One worm closes both fingers of a robot's gripper by driving two bronze worm wheels, one on each side of it. The wheels have module 1.5 and 25 teeth, are cut for a right-hand, single-start worm of 14.5 mm pitch diameter, and their axes lie 26 mm from the worm's. From the wheels' common plane, positive to the fingertips: a 10 mm bush with a flanged end spans −23 to −13 mm, a 10 × 22 × 5 needle thrust bearing, whose first washer is 1 mm thick, starts at +14 mm, and a plug with a 10 mm bore spans 19 to 28 mm. The drive shaft has a 4 mm slot from −42 to −35.5 mm, flared at 45° to 7 mm at its mouth, and the worm must find it unseen when the gripper is fitted. It gets 7 N m, and each wheel gives up to 40 N m at its finger. It runs in grease; 100 a year.

The wheels sit opposite each other, so their side forces cancel, but their thrusts add: 2 × 40 / 0.01875 = 4.3 kN. The worm therefore needs a proper shoulder and hard flanks, and I turn it in one piece from 42CrMo4.

The thread is 14 mm long and 17.5 mm across. On each side a neck of 10.6 mm, just under the thread's root, lets the tool run out. The collars beyond are the shoulders. The front one flares at 45° from 14 to 20 mm and meets the thrust bearing with 236 mm², so about 18 MPa at the peak; the rear one, 13.5 mm across, runs against the bush's flange with 0.1 mm of play.

A plain 13.5 mm collar, chamfered to 12.7 mm, would be too small for that bearing. The needles' load is centred near 16 mm, 1.7 mm outside the collar's edge, and 4.3 kN would dish the 1 mm washer between them. The flare puts 2 mm of steel behind the needles' load, and its rim clears the 41.6 mm wheels by √(14² + 16²) − 20.8 = 0.46 mm.

Both journals are 9.98 mm.

It ends in a tang 3.9 mm thick and 6 mm long. This is the weakest section in twist: 7,000 / (0.26 × 10 × 3.9²) = 177 MPa, which the steel bears. Its tip is pointed, so it turns itself into the slot as the gripper is pushed on, if it is no more than about 44° off. In the other half of all positions it lands on the flat end of the shaft; the grip motor must then be run slowly, with hands clear of the fingers, until the tang drops in.

After threading, the flanks are induction-hardened and the journals ground.

The model, in CadQuery:

```python
"""Grip worm."""

import math
import cadquery as cq

COUPLING_X = 89
GRIP_MODULE = 1.5
GRIP_WORM_D = 14.5
GRIP_JOURNAL = 9.98
THRUST_AT = 14
PIVOT_X = 124
FLANK = math.tan(math.radians(20))  # the slope of the flanks, at a pressure angle of 20 degrees


def worm_thread(body, module, d, turns):
    """Cuts a right-hand, single-start worm of 20 degrees; its groove crosses +x at z = 0."""
    lead, root, tip = math.pi * module, d / 2 - 1.2 * module, d / 2 + module + 0.3
    half = lambda r: lead / 4 + (r - d / 2) * FLANK
    one = (
        cq.Workplane("XZ")
        .polyline([(root, -half(root)), (tip, -half(tip)), (tip, half(tip)), (root, half(root))])
        .close()
        .sweep(cq.Wire.makeHelix(lead, lead, d / 2), isFrenet=True)
    )
    for k in range(-turns, turns):
        body = body.cut(one.translate((0, 0, k * lead)))
    return body


WORM_SEAT = 109.5

tip, tang, rear = GRIP_WORM_D + 2 * GRIP_MODULE, COUPLING_X - 6 - PIVOT_X, WORM_SEAT + 1.6 - PIVOT_X
edge = 0.4  # square outer edges get a lead-in
journal = GRIP_JOURNAL / 2

worm = (
    cq.Workplane("XZ")
    .polyline([
        (0, tang),
        (journal - edge, tang), (journal, tang + edge),
        (journal, rear),
        (13.5 / 2 - edge, rear), (13.5 / 2, rear + edge),
        (13.5 / 2, -11 - edge), (13.5 / 2 - edge, -11),
        (10.6 / 2, -11), (10.6 / 2, -7),
        (tip / 2 - edge, -7), (tip / 2, -7 + edge),
        (tip / 2, 7 - edge), (tip / 2 - edge, 7),
        (10.6 / 2, 7), (10.6 / 2, 11),
        (14 / 2, 11), (20 / 2, THRUST_AT),  # the flare backs the thrust bearing's thin washer behind its needles
        (journal, THRUST_AT),
        (journal, 27 - edge), (journal - edge, 27),
        (0, 27),
    ])
    .close()
    .revolve(360, (0, 0, 0), (0, 1, 0))
)
worm = worm_thread(worm, GRIP_MODULE, GRIP_WORM_D, 2)

worm = worm.cut(
    cq.Workplane("XY", origin=(0, 0, tang))
    .pushPoints([(0, -4.95), (0, 4.95)])
    .rect(12, 6)
    .extrude(6)
)
for k in (1, -1):  # the tang is pointed, and turns itself into a slot that is up to 44 degrees off
    worm = worm.cut(
        cq.Workplane("YZ")
        .polyline([(k * 0.45, tang), (k * 2.45, tang), (k * 2.45, tang + 2)])
        .close()
        .extrude(6, both=True)
    )

result = worm
```
